- Job: carries a saw gauge's arm along a table's mitre slot, square to it, and locks there.
- Datum: slot centre at table level; x along the slot, y toward the blade.
- T-slot: 19.05 wide, 9.53 deep, lips 6.35 to 6.55 thick, 23.8 wide below.
- Arm: a bar 28.92 x 6 along y at x = 0, underside 4 above the table. Its 6.5 x 142.5 round-ended slot must stop after 124.5 of travel. Its scale is read at y = 21.5.
- Arm clamp: M6 screw at the datum, up to 830 N.
- Lock screws: M8 x 22 at x = ±34, pressing on the slot's floor with up to 625 N each.
- Ball plungers: M5 x 14 at x = ±42.5, 3.1 below the table, balls toward the blade, keyed from behind.
- Length up to 115.
- Sawdust, bare hands.
- 3,000 a year.

Straightness in the slot decides the form: plate and two runners are one piece of 6061-T6, milled from bar so that one set-up cuts both necks, then black anodised.

The necks are 18.8 mm wide and start 25 mm from the centre, which spreads the guiding faces over 94 mm. They are 6.8 high, so the flanges clear the thickest lip by 0.25. Flanges 23 wide and 2.5 thick take the locking force: 312 N a side at 2.1 mm on a 22 mm root gives about 29 MPa.

The plate is 10 thick. A 29 x 6 channel guides the arm and leaves a 4 mm floor, where 830 N loads the M6 thread to about 22 MPa in shear. An 18 mm tongue on that floor stops the arm's slot (142.5 - 18 = 124.5); an 8 mm gap in it lets the screw through. The M8 threads run through plate and runner, 19.3 mm. The plunger holes are tapped right through for the key.

The model, in CadQuery:

```python
"""Slide, drawn upside down: z = 0 at table level, runners up, so +z points down into the slot."""

import cadquery as cq

EDGE, MOUTH = 0.4, 0.2  # chamfers on milled edges and on tapped holes
PLATE_T = 10
FRONT, FRONT_FLAT, REAR = 21.5, 22, -15
FRONT_CORNER, APEX, REAR_CORNER = (44, 17), (50, 2.5), (47, -9.4)
NECK_W, NECK_H = 18.8, 6.8  # 3/4 x 3/8 inch T-slot: 19.05 wide, lips 6.35 to 6.55 thick
FLANGE_W, RUNNER_H = 23, 9.3  # the same slot: undercut 23.8 wide, 9.53 deep
RUNNER_START = 25
EDGE_STOP = 15  # the plate's chamfer ends here, short of the flanges
LOCK_X = 34
LOCK_D = 8
CLAMP_D = 6
CHANNEL_W = 29
TONGUE_L, TONGUE_W, TONGUE_H, TONGUE_GAP = 18, 4, 4, 8  # stops the arm by its slot, with a gap for the screw
SPRUNG_X, SPRUNG_Z = 42.5, 3.1  # 2 x 20 N, high on the slot's wall, hold the arm up: 130 N mm against its weight's 120
SPRUNG_D = 5
ARM_T = 6


def slide_outline():
    run, drop = FRONT_CORNER[0] - FRONT_FLAT, FRONT - FRONT_CORNER[1]
    front_r = (run**2 + drop**2) / (2 * drop)  # tangent to the front flat
    return (
        cq.Workplane("XY")
        .moveTo(-FRONT_FLAT, FRONT)
        .lineTo(FRONT_FLAT, FRONT)
        .radiusArc(FRONT_CORNER, front_r)
        .lineTo(*APEX)
        .lineTo(*REAR_CORNER)
        .threePointArc((0, REAR), (-REAR_CORNER[0], REAR_CORNER[1]))
        .lineTo(-APEX[0], APEX[1])
        .lineTo(-FRONT_CORNER[0], FRONT_CORNER[1])
        .radiusArc((-FRONT_FLAT, FRONT), front_r)
        .close()
    )


def runners():
    """Both runners at their flanges, whose inner corners are clipped at 45 degrees."""
    clip = (FLANGE_W - NECK_W) / 2
    end = RUNNER_START + APEX[0]
    return (
        cq.Workplane("XY")
        .polyline([
            (RUNNER_START, -NECK_W / 2),
            (RUNNER_START + clip, -FLANGE_W / 2),
            (end, -FLANGE_W / 2),
            (end, FLANGE_W / 2),
            (RUNNER_START + clip, FLANGE_W / 2),
            (RUNNER_START, NECK_W / 2),
        ])
        .close()
        .extrude(RUNNER_H)
        .mirror("YZ", union=True)
        .intersect(slide_outline().extrude(RUNNER_H))
    )


length = 2 * APEX[0]
slide = slide_outline().extrude(-PLATE_T).faces("|Z").edges().chamfer(EDGE)

# square-edged lands under the runners
lands = (
    cq.Workplane("XY")
    .pushPoints([(-length / 2, 0), (length / 2, 0)])
    .rect(length - 2 * RUNNER_START, 2 * EDGE_STOP)
    .extrude(-EDGE)
    .intersect(slide_outline().extrude(-EDGE))
)
slide = slide.union(lands).union(runners())
slide = slide.faces(">Z").edges().chamfer(EDGE)

# undercuts for the slot's lips
undercut_y = (NECK_W + FRONT) / 2
slide = slide.cut(
    cq.Workplane("XY")
    .pushPoints([(0, -undercut_y), (0, undercut_y)])
    .rect(length, FRONT)
    .extrude(NECK_H)
)

# channel for the arm
slide = slide.cut(
    cq.Workplane("XY", origin=(0, 0, -PLATE_T)).rect(CHANNEL_W, length).extrude(ARM_T)
)

ceiling = cq.Workplane("XY", origin=(0, 0, ARM_T - PLATE_T))
tongue = (
    ceiling.slot2D(TONGUE_L, TONGUE_W, 90)
    .extrude(-TONGUE_H)
    .cut(
        cq.Workplane("XY", origin=(0, 0, ARM_T - PLATE_T))
        .rect(CHANNEL_W, TONGUE_GAP)
        .extrude(-TONGUE_H)
    )
)
slide = slide.union(tongue)

top = cq.Workplane("XY", origin=(0, 0, RUNNER_H))
bottom = cq.Workplane("XY", origin=(0, 0, -PLATE_T)).workplane(invert=True)
for face in (top, bottom):
    slide = (
        slide.copyWorkplane(face)
        .pushPoints([(-LOCK_X, 0), (LOCK_X, 0)])
        .cskHole(LOCK_D, LOCK_D + 2 * MOUTH, 90)
    )
slide = (
    slide.copyWorkplane(cq.Workplane("XY"))
    .pushPoints([(0, 0)])
    .cskHole(CLAMP_D, CLAMP_D + 2 * MOUTH, 90)
)

slide = slide.cut(
    cq.Workplane("XZ")
    .pushPoints([(-SPRUNG_X, SPRUNG_Z), (SPRUNG_X, SPRUNG_Z)])
    .circle(SPRUNG_D / 2)
    .extrude(FRONT, both=True)  # tapped through for a key from behind
)

result = slide
```
